Two 3.5 in disks, one above the other, must slide in from the front and lock without tools. Each is screwed to a thin plate. Datum: the middle of the cage's underside, y rearward from the disks' front.

- Below lies a carrier with 4.1 mm holes at x = 0, y = 20 and 130.
- Plates: 113.4 mm wide, 0.8 mm thick, undersides at z = 14 and 61. Their full-width edges run from y = 0 to 18 and 76 to 132, then taper.
- Each plate has a spring latch on both sides. Its 5 mm wide barb, 16 mm above the plate, catches between y = 6.2 and 11.2.
- Disk: 101.6 x 146 x 41.3 mm, 0.9 kg.
- A second cage stands 132 mm away, centre to centre; leave 15 mm between them for a finger.
- Height limit: 115 mm.
- 20,000 a year.

The cage is a plain U of 1.2 mm galvanised steel, 116.4 mm wide, 86 mm high and 136 mm long. It leaves 15.6 mm to its neighbour. A progressive die makes it complete, guides included, so there are no rails to add.

The guides are lips cut from the walls and bent in at 60°. At each level a 92 mm ledge on both sides carries the plate, from y = 8 to 100. The disk's middle, at y = 73, lies between the two full-width parts of the plate that rest there, so the plate lies steady. Shorter lips above its rear, with 0.2 mm of play, stop it from tipping up. The slope also centres the plate, which has 0.3 mm to each wall.

Windows 5 mm long and 5.6 mm high catch the barbs. Two rivets through the floor hold the cage down.

The part in CadQuery (millimetres):

```python
"""Disk cage."""

import math
import cadquery as cq

T = 1.2
RIVET_HOLE = 4.1
CAGE_HALF = 57
CAGE_H = 86
CAGE_Y = (2, 138)
CAGE_LEVELS = (14, 61)
CAGE_RIVETS = (20, 130)
GUIDE_L = 6
GUIDE_RISE = 60
GUIDE_GAP = 1
LEDGE_Y = (8, 100)
KEEPER_Y = (103, 125)
PLATE_HALF = 56.7
LATCH_Z = (6, 26)
BARB_W = 5
LATCH_WINDOW = (6.2, 11.2)                      # its rear edge holds the barb's ramp 0.5 in, which takes up the plate's play


def guides(body, span, z, face):
    """Lips on both walls of a cage, at both levels, that meet a plate's edge at z; face is 1 for one that bears up, -1 down."""
    a = math.radians(GUIDE_RISE)
    middle = z - face * (T / 2 / math.sin(a) - (CAGE_HALF + T / 2 - PLATE_HALF) / math.tan(a) + GUIDE_L / 2)
    length = span[1] - span[0]

    # section of a lip: u runs along the wall from its root, v into the cage
    root = -GUIDE_L / 2
    knee = root + T / 2 * math.tan(a / 2)
    reach = GUIDE_L + knee - root
    u, v = knee + reach * math.cos(a), reach * math.sin(a) - T
    section = [
        (root - T, -T),
        (knee, -T),
        (u, v),
        (u - T * math.sin(a), v + T * math.cos(a)),
        (knee - T * math.tan(a / 2), 0),
        (root - T, 0),
    ]

    slots = (
        cq.Workplane("YZ", origin=(-CAGE_HALF - T, 0, 0))
        .pushPoints([(sum(span) / 2, middle + dz) for dz in CAGE_LEVELS])
        .rect(length, GUIDE_L)
        .extrude(2 * (CAGE_HALF + T))
    )
    body = body.cut(slots)
    for dz in CAGE_LEVELS:
        lip = (
            cq.Workplane("XZ", origin=(0, span[1] - 0.05, 0))
            .polyline([(CAGE_HALF - v, middle + dz - face * u) for u, v in section])
            .close()
            .extrude(length - 0.1)
        )
        body = body.union(lip).union(lip.mirror("YZ"))
    return body


def make_disk_cage():
    """A plate runs along the ledges and under the keepers."""
    x = CAGE_HALF + T
    depth = CAGE_Y[1] - CAGE_Y[0]
    inside = (
        cq.Workplane("XY", origin=(0, CAGE_Y[0], T))
        .box(2 * CAGE_HALF, depth, CAGE_H - T, centered=(True, False, False))
        .edges("|Y and <Z")
        .fillet(T)
    )
    rivet_holes = (
        cq.Workplane("XY")
        .pushPoints([(0, y) for y in CAGE_RIVETS])
        .circle(RIVET_HOLE / 2)
        .extrude(T)
    )
    latch_windows = (
        cq.Workplane("YZ", origin=(-x, 0, 0))
        .pushPoints([(sum(LATCH_WINDOW) / 2, z + sum(LATCH_Z) / 2) for z in CAGE_LEVELS])
        .rect(LATCH_WINDOW[1] - LATCH_WINDOW[0], BARB_W + 0.6)
        .extrude(2 * x)
    )
    body = (
        cq.Workplane("XY", origin=(0, CAGE_Y[0], 0))
        .box(2 * x, depth, CAGE_H, centered=(True, False, False))
        .edges("|Y and <Z")
        .fillet(2 * T)
        .cut(inside)
        .cut(rivet_holes)
        .cut(latch_windows)
    )
    body = guides(body, LEDGE_Y, 0, 1)
    return guides(body, KEEPER_Y, GUIDE_GAP, -1)


result = make_disk_cage()
```
